Inside a robot's torso, two posts need bracing against each other, and the same piece has to carry electronics. With the datum midway between the posts and y upward, their M3 threads lie at x ±31.5, y -22 and 33 mm, and their outer sides at x ±42. Room runs from y -49 to 45. One circuit board, 56 mm high and up to 95 mm long, has M2.5 holes on 58 x 49 mm centred on its height; it may overhang the posts. Above it goes a 41 x 20 mm module with two M2.5 holes 34 mm apart. Boards are fitted from one side only, after the piece is in place. The load is the boards' own weight and the sway of the posts; 40 pieces are made a year, for dry indoor use.

A flat plate is enough: in its own plane it is stiff, and that is the direction in which the posts sway. I cut it by laser from 1.5 mm 5052-H32, 84 mm wide to match the posts and 86 mm high, with four 3.4 mm holes for the post screws.

The height comes from stacking the two boards. The large one is centred at y -9, so its upper edge is at 19. The module is centred at y 32 and starts at 22, which leaves 3 mm between them. Its top, at 42, stays on the plate.

Six 4.2 mm holes take clinched M2.5 standoffs, so every board screw is driven from the front without a nut behind. They are drilled to size after the laser, because the clinch depends on the hole. A 44 x 36 mm window lies behind the large board and leaves the strips over the posts whole.

The part in FreeCAD (millimetres):

```python
"""Board plate. Braces the uprights, and carries a board and a small module."""

import FreeCAD as App
import Part
from FreeCAD import Vector

THIN = 1.5  # 5052 sheet
M3_CLEAR = 3.4
STANDOFF_D = 4.2
BOARD_PLATE = (84, 86)
BOARD_WINDOW = (44, 36)
BOARD_PLATE_SCREWS = [(x, y) for x in (-31.5, 31.5) for y in (-22, 33)]
BOARD_PITCH = (58, 49)
BOARD_Y = -9
MODULE_PITCH = 34
MODULE_Y = 32


def grid(pitch_x, pitch_y, x=0, y=0):
    return [(x + i * pitch_x / 2, y + j * pitch_y / 2) for i in (-1, 1) for j in (-1, 1)]


def rounded_plate(width, height, radius, y=0):
    box = Part.makeBox(width, height, THIN, Vector(-width / 2, y - height / 2, 0))
    corners = [e for e in box.Edges if e.BoundBox.ZLength > THIN / 2]
    return box.makeFillet(radius, corners)


BOARD_HOLES = grid(*BOARD_PITCH, 0, BOARD_Y)
MODULE_HOLES = [(s * MODULE_PITCH / 2, MODULE_Y) for s in (-1, 1)]

plate = rounded_plate(*BOARD_PLATE, 4)
cuts = [rounded_plate(*BOARD_WINDOW, 6, BOARD_Y)]
for x, y in BOARD_PLATE_SCREWS:
    cuts.append(Part.makeCylinder(M3_CLEAR / 2, THIN, Vector(x, y, 0)))
for x, y in BOARD_HOLES + MODULE_HOLES:
    cuts.append(Part.makeCylinder(STANDOFF_D / 2, THIN, Vector(x, y, 0)))

result = plate.cut(cuts)
Part.show(result)
```
